Each side of a folding workbench has one rail, 100,000 a year, that carries the vice and hinges on the legs. From the rail's top face, midway between the leg bolts, 25 mm square legs swing inside it on 8 mm bolts 78 mm either way and 36 mm down; a 10 mm lead screw runs 15 mm down and pulls with 2.4 kN on a 16 mm collar at the front end, 147 mm ahead, which a welded 3 mm plate will back. The screw's nut slides under the top with a tongue 12.4 mm wide that sweeps from 50 mm ahead to 116 mm behind, supports stand on the top, and clamped work pushes them apart with 1.6 kN, 85 mm above the rail.

The legs and the nut both come in from below, so the rail is an open channel. It is 29 mm wide and 45 mm deep in 1.5 mm sheet, which leaves 26 mm inside for the 25 mm legs.

Bending sets the grade. At the front leg hole about 870 mm³ of section modulus remains. The work's push acts 100 mm above the section's centroid: 1.6 kN x 100 mm = 160 Nm, or about 185 MPa. S235 would leave a margin of only 1.3, so I use S355 in its cold-forming grade.

The slot is 13 mm wide and 167 mm long, and its rear end stops the nut. At the front a wall folds down over the edges of the sides, so the screw's pull presses it onto them and does not unfold the bend.

A progressive die forms the sides first and the end wall last. Powder coating follows welding.

CAD program (CadQuery, mm):

```python
"""Rail. Channel, open below, with a slot for the drive nut. The end wall folds down over the sides' edges."""

import cadquery as cq

RAIL_Z = 722
JAW_Y, GAP = -55, 50  # edge of the fixed jaw, and the opening as set
MAX_GAP = 93
PIVOT_Y = 78
PIVOT_Z = 686
PLAY = 0.2
BEND_R = 1.5
RAIL_T = 1.5
M8_HOLE = 8.4
M10_HOLE = 10.5
RAIL_W, RAIL_H, RAIL_FRONT, RAIL_REAR, RAIL_CORNER = 29, 45, -147, 128, 10
WALL_H, WALL_NECK, WALL_RELIEF, WALL_CORNER, SCREW_DROP = 36, 21, 4.5, 1, 15
NUT_CORNER = 2
TONGUE_FRONT = -49
TONGUE_REAR = 24
SLOT_W = 13
SWIVEL_Y = 34
SUPPORT_INSET = 20
SIDES = (-1, 1)
NUT_Y = JAW_Y + GAP + SUPPORT_INSET + SWIVEL_Y
SLOT_FROM, SLOT_TO = NUT_Y - GAP + TONGUE_FRONT - 1, NUT_Y + MAX_GAP - GAP + TONGUE_REAR

length = RAIL_REAR - RAIL_FRONT - RAIL_T - PLAY / 2
outer_r = BEND_R + RAIL_T

# channel
inside = (
    cq.Workplane("XZ", origin=(0, RAIL_REAR, -RAIL_H / 2 - RAIL_T))
    .rect(RAIL_W - 2 * RAIL_T, RAIL_H)
    .extrude(length)
    .edges("|Y and >Z")
    .fillet(BEND_R)
)
rail = (
    cq.Workplane("XZ", origin=(0, RAIL_REAR, -RAIL_H / 2))
    .rect(RAIL_W, RAIL_H)
    .extrude(length)
    .edges("|Y and >Z")
    .fillet(outer_r)
    .cut(inside)
    .edges("|X and <Z and >Y")
    .fillet(RAIL_CORNER)
)
relief = cq.Workplane("XY", origin=(0, RAIL_FRONT, 0)).box(RAIL_W, 2 * WALL_RELIEF, 2 * WALL_RELIEF)

# end wall, and the bent neck that carries it
neck = (
    cq.Workplane("YZ")
    .moveTo(RAIL_FRONT, -WALL_RELIEF)
    .lineTo(RAIL_FRONT, -outer_r)
    .tangentArcPoint((outer_r, outer_r))
    .lineTo(RAIL_FRONT + WALL_RELIEF, 0)
    .lineTo(RAIL_FRONT + WALL_RELIEF, -RAIL_T)
    .lineTo(RAIL_FRONT + outer_r, -RAIL_T)
    .tangentArcPoint((-BEND_R, -BEND_R))
    .lineTo(RAIL_FRONT + RAIL_T, -WALL_RELIEF)
    .close()
    .extrude(WALL_NECK / 2, both=True)
)
wall = (
    cq.Workplane("XZ", origin=(0, RAIL_FRONT, -(WALL_H + WALL_RELIEF) / 2))
    .rect(RAIL_W, WALL_H - WALL_RELIEF)
    .extrude(-RAIL_T)
    .edges("|Y")
    .fillet(WALL_CORNER)
)
screw_hole = (
    cq.Workplane("XZ", origin=(0, RAIL_FRONT, -SCREW_DROP))
    .circle(M10_HOLE / 2)
    .extrude(-RAIL_T)
)

# slot for the drive nut, and pivot holes through both sides
slot = (
    cq.Workplane("XY", origin=(0, (SLOT_FROM + SLOT_TO) / 2, 0))
    .rect(SLOT_W, SLOT_TO - SLOT_FROM)
    .extrude(RAIL_W, both=True)
    .edges("|Z")
    .fillet(NUT_CORNER)
)
pivot_holes = (
    cq.Workplane("YZ")
    .pushPoints([(s * PIVOT_Y, PIVOT_Z - RAIL_Z) for s in SIDES])
    .circle(M8_HOLE / 2)
    .extrude(RAIL_W, both=True)
)

result = (
    rail.cut(relief)
    .union(neck)
    .union(wall)
    .cut(screw_hole)
    .cut(slot)
    .cut(pivot_holes)
)
```
